The shade of a reading lamp hangs on a nodding joint that its cord, 6.4 mm thick in a sleeve, must pass through. From the hinge's centre: the joint turns inside a 13.5 mm bore on two pins, 3.53 mm thick, that enter 2.6 mm from shoulders 6.2 mm out; a cone of 60 degrees included angle presses from behind with 300 N to hold the nod by friction; in front, the bore's wall ends at 4.5 mm and has a 9.2 mm slot on one side, for 68 degrees of nod that way and 22 the other. Outward of 17 mm, a 0.6 mm shade wall, a 2 mm bracket and a 0.9 mm washer, all with 10.5 mm holes, are clamped by a 3 mm M10 x 1 nut; the head weighs 0.43 kg, and 4,000 are made a year in a brass colour.

One turned piece of free-cutting steel, brass plated, joins ball, neck and thread. The ball is 13.2 mm across, with flats 12.4 mm apart that seat the pins' shoulders, and a reamed 3.5 mm cross hole that grips the pins by 0.03 mm.

A 7 mm bore runs right through. At a large nod a plain bore would pinch the cord at the ball's edge, so the rear opens in a 60-degree bell mouth, 9.8 mm wide, and a 7 mm slot on the side of the larger nod continues it.

The neck is 9 mm thick, which suits the slot and leaves a 1 mm wall; it carries a small bead. An 18 x 2 mm flange starts at 17.5 mm and backs the shade. The stud beyond it is 11 mm long for a 6.5 mm stack, and its plain first 2 mm lie inside shade and bracket.

The part in FreeCAD (millimetres):

```python
"""Ball stem."""

import math

import FreeCAD as App
import Part
from FreeCAD import Vector

EDGE = 0.3  # edge break
CORD_EDGE = 0.5  # chamfer where the cord enters a bore
LEAD = 0.7  # chamfer at the start of a thread
LAMP_THREAD = 10  # M10 x 1, the lamp thread of IEC 60238
CORD_WAY = 7
BALL_D, BALL_AF, BALL_BACK, BELL_D, BELL_ANGLE = 13.2, 12.4, 4, 9.8, 60  # the bore's rear is bell-mouthed
BALL_SLOT, EASE_AT, EASE_R = 1.5, 1.5, 2.8  # the cord slot ends just past the centre, in a chamfer
PIN_D = 3.5
NECK_D, NECK_L, FLANGE_D, FLANGE_T = 9, 17.5, 18, 2
BEAD_D, BEAD_AT, BEAD_W = 10.6, 13, 5
STEM_L = 11
STEM_SEAT = NECK_L + FLANGE_T

top = STEM_SEAT + STEM_L

# its back is faced, and two flats seat the hinge pins
ball = Part.makeSphere(BALL_D / 2).common(
    Part.makeBox(BALL_AF, 2 * BALL_D, BALL_D, Vector(-BALL_AF / 2, -BALL_D, -BALL_BACK))
)

# neck with its bead, flange and lamp thread
bead_start = Vector(NECK_D / 2, 0, BEAD_AT - BEAD_W / 2)
bead_end = Vector(NECK_D / 2, 0, BEAD_AT + BEAD_W / 2)
lower = Part.makePolygon([Vector(0, 0, 0), Vector(NECK_D / 2, 0, 0), bead_start])
bead = Part.Arc(bead_start, Vector(BEAD_D / 2, 0, BEAD_AT), bead_end).toShape()
upper = Part.makePolygon([
    bead_end,
    Vector(NECK_D / 2, 0, NECK_L),
    Vector(FLANGE_D / 2 - EDGE, 0, NECK_L),
    Vector(FLANGE_D / 2, 0, NECK_L + EDGE),
    Vector(FLANGE_D / 2, 0, STEM_SEAT),
    Vector(LAMP_THREAD / 2, 0, STEM_SEAT),
    Vector(LAMP_THREAD / 2, 0, top - LEAD),
    Vector(LAMP_THREAD / 2 - LEAD, 0, top),
    Vector(0, 0, top),
    Vector(0, 0, 0),
])
profile = Part.Wire(lower.Edges + [bead] + upper.Edges)
neck = Part.Face(profile).revolve(Vector(0, 0, 0), Vector(0, 0, 1), 360)

# bell mouth, slot and chamfer keep 7 open for the cord at every tilt
bell_depth = (BELL_D - CORD_WAY) / 2 / math.tan(math.radians(BELL_ANGLE / 2))
bore_profile = Part.makePolygon([
    Vector(0, 0, -BALL_BACK),
    Vector(BELL_D / 2, 0, -BALL_BACK),
    Vector(CORD_WAY / 2, 0, -BALL_BACK + bell_depth),
    Vector(CORD_WAY / 2, 0, top - CORD_EDGE),
    Vector(CORD_WAY / 2 + CORD_EDGE, 0, top),
    Vector(0, 0, top),
    Vector(0, 0, -BALL_BACK),
])
bore = Part.Face(bore_profile).revolve(Vector(0, 0, 0), Vector(0, 0, 1), 360)
slot = Part.makeBox(CORD_WAY, BALL_D, BALL_D, Vector(-CORD_WAY / 2, 0, BALL_SLOT - BALL_D))
ease = Part.makeCone(EASE_R, 0, EASE_R, Vector(0, EASE_AT, BALL_SLOT))
stem = ball.fuse(neck).cut(bore).cut(slot).cut(ease)

pin_hole = Part.makeCylinder(PIN_D / 2, 2 * BALL_D, Vector(-BALL_D, 0, 0), Vector(1, 0, 0))
result = stem.cut(pin_hole)
Part.show(result)
```
